Two toothed belts lift a robot's ball cage, each driven by its own small gearbox. This shaft joins their upper pulleys, so that both belts move together and the cage stays square. Positions are from the middle of the shaft, the same to left and right.

- Pulleys: 6 mm bore, 16 mm wide, inner faces at 47 mm. Each has an M4 set screw at the middle of its width, in line with the middle of a tooth. The teeth of the two pulleys must line up.
- Bearings: plain plastic bushes of 6 mm bore. Their flanges begin at 63.5 mm and the bushes end at 69.5 mm.
- Pulleys and bushes slip on from the ends.
- Load: about 25 N across each pulley, up to 15 mm from the middle of its bush.
- Torque: 0.21 N m from one pulley to the other if one gearbox does all the work.
- Speed: 20 rpm, indoors. One is needed.

The shaft is turned from 8 mm aluminium bar, 156 mm long. The middle 60 mm keeps the bar's full diameter. It steps to 7 mm and then, at 47 mm from the middle, to 5.96 mm. That last shoulder stops the pulley, and the 5.96 mm length carries both pulley and bush, with a little play in their 6 mm bores. Everything slips on from the ends.

With the pulleys against their shoulders, 0.5 mm is left between each pulley and its bush's flange. The shaft can't bind there, and it needs no retaining rings.

A flat 8 mm long is milled under each set screw, 2.5 mm from the axis. Both flats are on the same side, so the two pulleys' teeth line up when their screws are tightened.

Bending is 25 N × 15 mm = 375 N mm. On 5.96 mm that is 18 MPa, and rather more at the flat. The torque adds only about 5 MPa, so aluminium is enough and steel isn't needed.

CAD program (build123d, mm):

```python
"""Cage shaft."""

from build123d import *

EDGE = 0.5  # chamfers and lead-ins
UPPER_W, UPPER_IN = 16, 47
SHAFT_D, SHAFT_MIDDLE, SHAFT_STEP_D, JOURNAL_D, SHAFT_END = 8, 30, 7, 5.96, 78
SHAFT_FLAT, SHAFT_FLAT_L = 2.5, 8
CUT = Mode.SUBTRACT


def section(*points):
    """A half section (radius, z) to revolve about z."""
    with BuildSketch(Plane.XZ) as sketch:
        Polygon(*points, align=None)
    return sketch.sketch


half = [(SHAFT_D / 2, SHAFT_MIDDLE), (SHAFT_STEP_D / 2, SHAFT_MIDDLE + EDGE), (SHAFT_STEP_D / 2, UPPER_IN), (JOURNAL_D / 2, UPPER_IN),
        (JOURNAL_D / 2, SHAFT_END - EDGE), (JOURNAL_D / 2 - EDGE, SHAFT_END), (0, SHAFT_END)]
with BuildPart() as shaft:
    revolve(section(*[(r, -z) for r, z in reversed(half)], *half), Axis.Z)
    with Locations(*[(SHAFT_FLAT + 1, 0, s * (UPPER_IN + UPPER_W / 2)) for s in (-1, 1)]):
        Box(2, SHAFT_D, SHAFT_FLAT_L, mode=CUT)

result = shaft.part
```
